Hold the inner ring of a 5 x 13 x 4 bearing against its shoulder at the tail of a 60,000 rpm shaft. The ring is 7.6 mm across; behind its face, the datum, the shaft has an M5x0.5 thread and ends at 5.2 mm, and a fixed cap's floor stands at 6.5 mm. A fixed washer and spring with 10 mm bores surround the space and are fitted afterwards, so a socket can reach in through the 13 mm bearing bore. A 24 N spring already pushes the ring toward its shoulder. Yearly need: 3,000.

Little force acts on this nut, but it must sit square, since a tilted face would bend the slender tail. It is turned and tapped from hexagon bar in stainless 420, hardened, and both end faces are then ground square to the thread.

A 7 mm hexagon measures 8.1 mm over its corners. That leaves nearly 1 mm to the fixed spring all round, and room for a socket inside the 13 mm bore. Chamfers of 0.65 mm bring the end faces down to 6.9 mm, so the nut presses on the 7.6 mm inner ring and nothing else.

At 5 mm long it uses almost the whole thread and stays 1.5 mm clear of the cap's floor. Both ends are chamfered alike and both are ground, so it can go on either way round. Were only one ground, the other could end up against the ring unnoticed and bend the tail.

The plain thread has no lock of its own, and so lightly loaded a nut can work loose as the shaft starts and stops. A drop of medium-strength threadlocker therefore goes into the nut's thread before it is fitted, and cures before the shaft first runs. Put there and not on the shaft, any surplus is wiped rearward by the shaft's end, away from the bearing.

CAD program (CadQuery, mm):

```python
"""Rear locknut."""

from math import cos, radians
import cadquery as cq

TAIL = 5
TAIL_NUT_L = 5
TAIL_NUT_D = 8.2
TAIL_NUT_FLATS = 7
OUTSIDE_CHAMFER = 0.65
INSIDE_CHAMFER = 0.1


def hexagon(across, length):
    return cq.Workplane("XY").polygon(6, across / cos(radians(30))).extrude(length)


# Both end faces are ground square to the thread, as either may bear on the ring.
# Fitted with medium-strength threadlocker in the nut's thread.
nut = (
    cq.Workplane("XY")
    .circle(TAIL_NUT_D / 2)
    .circle(TAIL / 2)
    .extrude(TAIL_NUT_L)
    .edges(cq.selectors.RadiusNthSelector(-1))
    .chamfer(OUTSIDE_CHAMFER)
    .edges(cq.selectors.RadiusNthSelector(0))
    .chamfer(INSIDE_CHAMFER)
    .intersect(hexagon(TAIL_NUT_FLATS, TAIL_NUT_L))
)

result = nut
```
